- Stands between two spinning sleeves in a vacuum pump. Gas is dragged up its outside, then down its inside, towards a foreline at up to 10 mbar.
- Heights in mm from the floor it stands on.
- Motor column: Ø52, rising from the floor, centres it.
- Floor: one Ø9 gas outlet at radius 32.5; three M4 threads on the same radius, 60, 180 and 300° from the outlet.
- Outer sleeve: Ø96 bore, from 6 up.
- Inner sleeve: Ø80 outside, Ø76 inside, from 6 up; its radius grows 0.15 at speed.
- Both turn at 60,000 rpm, clockwise from above; keep 0.3 clear.
- Rotor web above: underside at 42, with a Ø84 lip reaching down to 38.
- 2,000 a year, one per pump.

One wall can serve two drag stages if both its faces are grooved. I turn it from 6061-T6, with a foot whose bore fits the motor column, so that both faces stay concentric with the sleeves.

The outside radius is 47.7 mm, 0.3 inside the outer sleeve. The inside is 40.45 mm, which leaves 0.3 mm once the inner sleeve has grown. Each face has 24 helical grooves with a lead of 96 mm. The outer ones are left-handed, so clockwise drag lifts the gas; the inner ones are right-handed and bring it down. They are 1.2 mm deep outside and 0.8 mm inside, where the gas is denser.

Below the grooves the wall narrows for 4 mm, so the cutter runs out and gas can enter and leave. The inner top edge is cut back to 43.5 mm radius to clear the rotor's lip.

The 3 mm foot has three 9 mm gas holes between three screw holes. Any of three positions puts one over the outlet.

The model, in CadQuery:

```python
"""Inner drag stator."""

from math import acos, cos, degrees, radians, sin
import cadquery as cq

M4_CLEAR = 4.5
PLAY = 0.025  # a side, on centring spigots
STUB_X = -21
FLOOR_Z = 48
COLUMN_R = 26
FOOT_R = 32.5
FOOT_T = 3
GAS_HOLE = 9
GAS_AT = -degrees(acos(STUB_X / FOOT_R))
GAP = 1
SLEEVE_T = 2
OUTER_SLEEVE_R = 50
INNER_SLEEVE_R = 40
DRAG_GAP = 0.3
OUTER_GROWTH, INNER_GROWTH = 0.25, 0.15  # of the sleeves' radii at speed
WEB_Z = 90
LIP_H = 4
LIP_ROOM_R = 43.5
DRAG_LEAD, DRAG_STARTS, DRAG_W, DRAG_DEPTHS, RUN_OUT = 96, 24, 3, (1.2, 1.2, 0.8), 4
DRAG_R = (OUTER_SLEEVE_R + OUTER_GROWTH + DRAG_GAP, OUTER_SLEEVE_R - SLEEVE_T - DRAG_GAP, INNER_SLEEVE_R + INNER_GROWTH + DRAG_GAP)
DRAG_TOP = WEB_Z - LIP_H - GAP
INNER_DRAG_H = WEB_Z - GAP - FLOOR_Z


def polar(r, angle):
    return (r * cos(radians(angle)), r * sin(radians(angle)))


GAS_HOLES = [polar(FOOT_R, GAS_AT + a) for a in (0, 120, 240)]
FOOT_SCREWS = [polar(FOOT_R, GAS_AT + a) for a in (60, 180, 300)]


def drag_groove(r, depth, z0, z1, lefthand):
    """One helical channel in the wall at radius r, running out beyond both ends; a negative depth goes inward."""
    clear, start = r - depth / 4, z0 - DRAG_W - 0.5
    helix = cq.Wire.makeHelix(DRAG_LEAD, z1 + 0.5 - start, r, center=cq.Vector(0, 0, start), lefthand=lefthand)
    return (
        cq.Workplane("XZ")
        .polyline([(clear, start), (r + depth, start), (r + depth, start + DRAG_W), (clear, start + DRAG_W)])
        .close()
        .sweep(cq.Workplane(obj=helix), isFrenet=True)
        .val()
    )


NECK_OUT, NECK_IN = DRAG_R[1] - DRAG_DEPTHS[1] - 0.3, DRAG_R[2] + DRAG_DEPTHS[2] + 0.3
INNER_DRAG = [(COLUMN_R + PLAY, 0), (NECK_OUT, 0), (NECK_OUT, FOOT_T + RUN_OUT), (DRAG_R[1], FOOT_T + RUN_OUT),
              (DRAG_R[1], INNER_DRAG_H), (LIP_ROOM_R, INNER_DRAG_H), (LIP_ROOM_R, DRAG_TOP - FLOOR_Z), (DRAG_R[2], DRAG_TOP - FLOOR_Z),
              (DRAG_R[2], FOOT_T + RUN_OUT), (NECK_IN, FOOT_T + RUN_OUT), (NECK_IN, FOOT_T), (COLUMN_R + PLAY, FOOT_T)]

up = drag_groove(DRAG_R[1], -DRAG_DEPTHS[1], FOOT_T + RUN_OUT, INNER_DRAG_H, lefthand=True)
down = drag_groove(DRAG_R[2], DRAG_DEPTHS[2], FOOT_T + RUN_OUT, DRAG_TOP - FLOOR_Z, lefthand=False)
starts = cq.Workplane("XY").polarArray(0, 0, 360, DRAG_STARTS)

stator = (
    cq.Workplane("XZ")
    .polyline(INNER_DRAG)
    .close()
    .revolve(360, (0, 0, 0), (0, 1, 0))
    .faces("<Z")
    .edges()
    .chamfer(0.3)
    .cut(starts.eachpoint(up))
    .cut(starts.eachpoint(down))
)
stator = (
    stator.copyWorkplane(cq.Workplane("XY", origin=(0, 0, FOOT_T)))
    .pushPoints(GAS_HOLES)
    .hole(GAS_HOLE, FOOT_T)
    .pushPoints(FOOT_SCREWS)
    .hole(M4_CLEAR, FOOT_T)
)

result = stator
```
